The rear cap of a linear stepper motor holds the rear bearing and takes 1,100 N of rearward thrust from its outer ring. From the stator's rear end, 56.4 mm square with a 35.2 mm bore and corners notched to 38 mm flats for the host's bolts, the 32 x 9 mm bearing reaches back 9.5 mm, a 13.2 mm rotor nose reaches 12 mm, the 11 mm screw inside it runs on out through the cap's rear face, and an octagonal circuit board, 52 mm across flats and open in the middle to 38.6 mm, ends at 6.5 mm with pin tips at 7.8 mm. Four M3 screws on a 52 x 32 mm rectangle arrive from the front, reach 9.1 mm past the stator's end and pull 800 N each; a 5 mm cable leaves through one side, centred 4.5 mm from the stator, in a rubber grommet with a neck 8.5 mm wide and 1.8 mm long; 10,000 are needed a year, for indoor use at IP40.

Most of this shape is a cored room round a bearing boss, so it is die-cast in A380 with 2° inside draft. The lathe then cuts the 32.01 mm pocket and the 35.17 mm register from the stator's side, which keeps bearing and bore on one axis.

The bearing lies on a solid shoulder 3 mm from the rear face. Thrust crosses a 2.1 mm floor that spans about 8 mm from boss to wall. Round the boss 1,100 N is 9.5 N/mm; with both edges built in, the bending stress is about 52 MPa.

The M3 screws thread straight into the cap with 9.1 mm engaged, three diameters, so no nuts are needed. The cable slot is an 8 mm U open toward the stator: the grommet drops in from that side, and the stator closes it. The 13.5 mm rear opening leaves 0.15 mm round the rotor's nose, which keeps wires and fingers out.

CAD program (FreeCAD, mm):

```python
"""Rear cap."""

import math
import FreeCAD as App
import Part
from FreeCAD import Vector

FRAME = 56.4  # NEMA 23
FLAT = 38  # what the four bolt notches leave of each side
NOTCH_R = 5
LOBE_R = 2.5
REAR_L = 12.5
CAP_PROUD = 0.2  # each cap stands so far beyond the stack at its parting line
AXIS_Z = FRAME / 2 + CAP_PROUD
TIE_X, TIE_Y = 52, 32  # rectangle of the tie screws
OUTER_DRAFT = 1
INNER_DRAFT = 2
ROOM = 26.7  # half the octagon round the coil ends
ROOM_R = 3
FLOOR_R = 1
BOSS_D = 36  # bearing boss, at its top
REGISTER_D = 35.17  # centres the cap in the stator's bore
REGISTER_H = 1.2
REGISTER_RELIEF = 0.3  # keeps the boss's shoulder off the stator's teeth
POCKET_D = 32.01  # H7, the bearing's outer ring is pushed into it
RELIEF_D = 28  # within it the cap stands clear of the bearing
OPENING_D = 13.5
LEAD_IN = 0.3
REAR_FLOOR = 2.1
REAR_EDGE_R = 0.4
TIE_BORE_D, TIE_BORE_L = 3.4, 1.5
REAR_SEAT = 3  # the rear bearing lies against it
POLES = 8  # a slot lies under the cable
HALF_PITCH = 180 / POLES
TIE_D = 3
CABLE_Y = 8
NECK_W = 8


def tan(degrees):
    return math.tan(math.radians(degrees))


def rounded_polygon(corners, z):
    """A closed wire at height z through corners (x, y, radius)."""
    points = [Vector(x, y, z) for x, y, r in corners]
    arcs = []
    for i, (x, y, r) in enumerate(corners):
        p = points[i]
        u = (points[i - 1] - p).normalize()
        v = (points[(i + 1) % len(points)] - p).normalize()
        half = u.getAngle(v) / 2
        reach = r / math.tan(half)
        middle = p + (u + v).normalize() * (r / math.sin(half) - r)
        arcs.append((p + u * reach, middle, p + v * reach))
    edges = []
    for i, (start, middle, end) in enumerate(arcs):
        edges.append(Part.Arc(start, middle, end).toShape())
        edges.append(Part.LineSegment(end, arcs[(i + 1) % len(arcs)][0]).toShape())
    return Part.Wire(edges)


def notched_square(side, flat, notch_r, lobe_r, z):
    a, b = side / 2, flat / 2
    return rounded_polygon([
        (a, b, lobe_r), (b, b, notch_r), (b, a, lobe_r),
        (-b, a, lobe_r), (-b, b, notch_r), (-a, b, lobe_r),
        (-a, -b, lobe_r), (-b, -b, notch_r), (-b, -a, lobe_r),
        (b, -a, lobe_r), (b, -b, notch_r), (a, -b, lobe_r),
    ], z)


def frame_outline(grow, z):
    """The square frame with its four bolt notches."""
    return notched_square(FRAME + 2 * grow, FLAT + 2 * grow, NOTCH_R - grow, LOBE_R + grow, z)


def cap_body(grow, low, high, wide_end):
    """A cap's outside from z = low to high: it has the outline at z = wide_end, and falls away from there by its draft."""
    outlines = [frame_outline(grow - abs(z - wide_end) * tan(OUTER_DRAFT), z) for z in (low, high)]
    return Part.makeLoft(outlines, True, True)


def octagon(half, radius, z):
    corner = half / math.cos(math.radians(HALF_PITCH))
    angles = [math.radians(HALF_PITCH * (2 * i + 1)) for i in range(POLES)]
    return rounded_polygon([(corner * math.cos(a), corner * math.sin(a), radius) for a in angles], z)


def coil_room(rim, floor):
    """The cored ring between a cap's wall and its bearing boss."""
    inset = (rim - floor) * tan(INNER_DRAFT)
    room = Part.makeLoft([octagon(ROOM - inset, ROOM_R - inset, floor), octagon(ROOM, ROOM_R, rim)], True, True)
    room = room.cut(Part.makeCone(BOSS_D / 2 + inset, BOSS_D / 2, rim - floor, Vector(0, 0, floor)))
    floor_edges = [e for e in room.Edges if e.CenterOfMass.z < floor + 0.01]
    return room.makeFillet(FLOOR_R, floor_edges)


def turned(points):
    corners = [Vector(r, 0, z) for r, z in points]
    section = Part.Face(Part.makePolygon(corners + corners[:1]))
    return section.revolve(Vector(0, 0, 0), Vector(0, 0, 1), 360)


def register_cuts(rim, steps):
    """What the lathe takes from a cap's boss: round the register, and the pocket with its steps (radius, height) down to its far end."""
    top, register, pocket = rim + REGISTER_H, REGISTER_D / 2, POCKET_D / 2
    outside = [(register, rim - REGISTER_RELIEF), (BOSS_D / 2 + 1, rim - REGISTER_RELIEF), (BOSS_D / 2 + 1, top), (register - LEAD_IN, top), (register, top - LEAD_IN)]
    inside = [(0, top), (pocket + LEAD_IN, top), (pocket, top - LEAD_IN), *steps, (0, steps[-1][1])]
    return turned(outside), turned(inside)


def rear_outside():
    outside = cap_body(CAP_PROUD, 0, REAR_L, REAR_L)
    rear_edges = [e for e in outside.Edges if e.CenterOfMass.z < 0.01]
    return outside.makeFillet(REAR_EDGE_R, rear_edges)


def rear_shell():
    """The rear cap as cast, without its bearing pocket: rear face on z = 0, cable slot toward +y."""
    return rear_outside().cut(coil_room(REAR_L, REAR_FLOOR)).cut(cable_slot())


def cable_slot():
    """The U that takes the grommet's neck, open toward the stator."""
    over = REAR_L + 1
    y = AXIS_Z + 1
    radius = NECK_W / 2
    x = radius * math.cos(math.radians(INNER_DRAFT))
    z = CABLE_Y - radius * math.sin(math.radians(INNER_DRAFT))
    half = x + (over - z) * tan(INNER_DRAFT)
    left, right = Vector(-x, y, z), Vector(x, y, z)
    bottom = Part.Arc(left, Vector(0, y, CABLE_Y - radius), right).toShape()
    sides = Part.makePolygon([right, Vector(half, y, over), Vector(-half, y, over), left])
    profile = Part.Face(Part.Wire([bottom] + sides.Edges))
    return profile.extrude(Vector(0, -(AXIS_Z + 2 - ROOM), 0))


REAR_STEPS = [(POCKET_D / 2, REAR_SEAT), (RELIEF_D / 2, REAR_SEAT), (RELIEF_D / 2, REAR_FLOOR), (OPENING_D / 2, REAR_FLOOR), (OPENING_D / 2, 0)]

cap = rear_shell()
cap = cap.fuse(Part.makeCylinder(BOSS_D / 2, REGISTER_H, Vector(0, 0, REAR_L))).removeSplitter()
for cut in register_cuts(REAR_L, REAR_STEPS):
    cap = cap.cut(cut)
for x in (-TIE_X / 2, TIE_X / 2):
    for y in (-TIE_Y / 2, TIE_Y / 2):
        cap = cap.cut(Part.makeCylinder(TIE_D / 2, REAR_L, Vector(x, y, 0)))  # M3
        cap = cap.cut(Part.makeCylinder(TIE_BORE_D / 2, TIE_BORE_L, Vector(x, y, 0)))

result = cap.removeSplitter()
Part.show(result)
```
